A zoom camera has to be held inside a sealed pod and come out together with the pod's rear cover.

Datum: the camera's underside, the pod's mid-plane, and the inner face of the rear cover.
- Camera: 85 g, 27 mm wide, its back 3 mm ahead of the cover. It has four M2 threads in its underside, 7 mm either side of the middle, 11 and 31 mm ahead of the cover. A small circuit board rides on top.
- Cover: two M2.5 threads, 6 mm either side of the middle, 7.8 mm below the underside.
- The pod's wall lies 12.5 mm below the underside.
- The pod turns to any attitude; dry gas inside.
- Needed: 150 a year.

The two sets of threads lie in faces at right angles, so an angle of sheet joins them with one bend. I use 2 mm aluminium 5052-H32, which bends without cracking at an inside radius of 2 mm. Laser cutting makes the outline and the camera's four holes in one go, with no tool to pay for at 150 a year.

The plate is 22 mm wide and reaches 36 mm forward under the camera. Its leg turns down 11.5 mm and stops 1 mm short of the pod's wall. The leg's holes start about 2.5 mm below the bend, nearer than the 4 mm (twice the thickness) that would keep them round in bending, so these two are drilled after the bend is made.

Camera and board weigh about 1.1 N, 28 mm from the cover: 1.1 × 28 / 14.7 = 2 MPa at the bend. A knock of twenty times their weight gives about 42 MPa, well within the sheet's strength. Clearance holes of 2.2 and 2.7 mm let the lens be centred before tightening.

The part in build123d (millimetres):

```python
"""Camera bracket. The camera's underside lies at z = -16, the rear cover's inner face at y = -115 and the pod's mid-plane at x = 0; forward is -y."""

from build123d import *

UP = (0, 0, 1)
AFT = (0, 1, 0)
SIDES = (1, -1)  # toward +x, then toward -x
CUT = Mode.SUBTRACT
CLEAR = {1.6: 1.8, 2: 2.2, 2.5: 2.7, 3: 3.4, 4: 4.5, 5: 5.5}
POD_SEAM = -115
CAMERA_Z = 16
CAMERA_FEET, BRACKET_SCREWS = [(a * 7, y) for a in SIDES for y in (-146, -126)], [(s * 6, -23.8) for s in SIDES]
BRACKET_T, BRACKET_X, BRACKET_Y0, BRACKET_Z0 = 2, 11, -151, -27.5


def side(s):
    return (s, 0, 0)


def at(point, way, toward=None):
    """A place whose z points along way, and its x along toward."""
    return Plane(point, x_dir=toward or (AFT if way[0] else (1, 0, 0)), z_dir=way).location


def on_y(y, spots):
    return [(x, y, z) for x, z in spots]


def on_z(z, spots):
    return [(x, y, z) for x, y in spots]


def outline(*corners):
    """A closed outline; a corner's third number is the radius of the arc that reaches it, positive clockwise."""
    with BuildSketch() as sketch:
        with BuildLine():
            for a, b in zip(corners, corners[1:] + corners[:1]):
                RadiusArc(a[:2], b[:2], b[2]) if len(b) > 2 else Line(a[:2], b[:2])
        make_face()
    return sketch.sketch


def across(sketch, x0, x1, mode=Mode.ADD):
    extrude(Plane.YZ.offset(min(x0, x1)) * sketch, abs(x1 - x0), dir=side(1), mode=mode)


def holes(mouths, way, d, depth):
    """Holes into a face that looks along way."""
    with Locations(*[at(mouth, way) for mouth in mouths]):
        Cylinder(d / 2, depth, align=(Align.CENTER, Align.CENTER, Align.MAX), mode=CUT)


top, t = -CAMERA_Z, BRACKET_T
with BuildPart() as bracket:
    across(outline((BRACKET_Y0, top), (BRACKET_Y0, top - t), (POD_SEAM - 2 * t, top - t), (POD_SEAM - t, top - 2 * t, t), (POD_SEAM - t, BRACKET_Z0),
                   (POD_SEAM, BRACKET_Z0), (POD_SEAM, top - 2 * t), (POD_SEAM - 2 * t, top, -2 * t)), -BRACKET_X, BRACKET_X)
    holes(on_z(top, CAMERA_FEET), UP, CLEAR[2], t)
    holes(on_y(POD_SEAM, BRACKET_SCREWS), AFT, CLEAR[2.5], t)

result = bracket.part
```
